Needed 3,000 times a year, this floating piece carries 2 N m at up to 5,600 rpm from a motor hub to a cam whose axis may lie 0.2 mm away, inside a greased 120 to 1 reducer. From the front of the hub's 36 mm flange, the cam's back face is 3 mm forward, with 0.15 mm of end play; the flange has two opposite notches, 6 mm wide and 3.5 mm deep, open outward from a radius of 13.1 mm, while the cam has a slot 6 mm wide, 3 mm deep and 42 mm long, square to the notches, and both have 1.7 mm corner radii. The hub's 26 mm barrel passes through the middle; a ball cage, 51 to 55.4 mm in diameter with its back face 2.5 mm forward, must be kept from creeping out, and the coupling may add no more than 10 arcsec of backlash at the reducer's output.

An offset shaft makes the lugs slide back and forth on every turn, so they must be hard and accurate: 42CrMo4, hardened, with ground flanks.

Each face carries two lugs, and the pairs are square to each other to match slot and notches. They are 5.97 mm wide, for 0.03 mm of play. Through two pairs that gives 2 × 0.03 / 17.75 / 120, or 6 arcsec at the output. Slots may come out 0.024 mm wide and lugs 0.01 mm narrow, which would make it 12 arcsec, so each slider is picked to suit its hub and cam.

The lugs are 2.5 mm high, clear of the cam slot's 3 mm floor, and stand between diameters of 31 and 36 mm, away from the slots' rounded corners. Each takes 60 N. The blank is turned with a ring on each face, and milling leaves only the lugs.

The 26.6 mm bore allows 0.3 mm of shift on the hub. A rim 1 mm thick and 53 mm across stands 0.5 mm behind the ball cage and overlaps it by about 1 mm, enough to hold it even when shifted.

CAD program (CadQuery, mm):

```python
"""Oldham slider. The floating piece of the Oldham coupling; its thin rim keeps the ball cage in.

Z runs forward from the middle of the web, 1.5 mm in front of the hub's flange; the lugs on +Z enter the cam's slot.
"""

import cadquery as cq

EDGE = 0.3  # edge break
FLOAT = 0.3  # of the slider on the hub, each way
HUB_D = 26
FLANGE_D = 36
SLOT_W = 6
WEB_T, KEEPER_D, KEEPER_T = 3, 53, 1
LUG_BORE, LUG_H, LUG_PLAY = 31, 2.5, 0.03

bore, web, keeper = HUB_D / 2 + FLOAT, WEB_T / 2, KEEPER_T / 2
slider = (
    cq.Workplane("XZ")
    .polyline([
        (bore, -web + EDGE), (bore + EDGE, -web), (FLANGE_D / 2, -web), (FLANGE_D / 2, -keeper),
        (KEEPER_D / 2, -keeper), (KEEPER_D / 2, keeper),
        (FLANGE_D / 2, keeper), (FLANGE_D / 2, web), (bore + EDGE, web), (bore, web - EDGE),
    ])
    .close()
    .revolve(360, (0, 0, 0), (0, 1, 0))
)

lugs = (
    cq.Workplane("XY", origin=(0, 0, web))
    .circle(FLANGE_D / 2)
    .circle(LUG_BORE / 2)
    .extrude(LUG_H)
    .intersect(cq.Workplane("XY").box(KEEPER_D, SLOT_W - LUG_PLAY, 4 * (web + LUG_H)))
)

# the rear lugs sit a quarter turn from the front ones
result = slider.union(lugs).union(lugs.rotate((0, 0, 0), (1, 1, 0), 180))
```
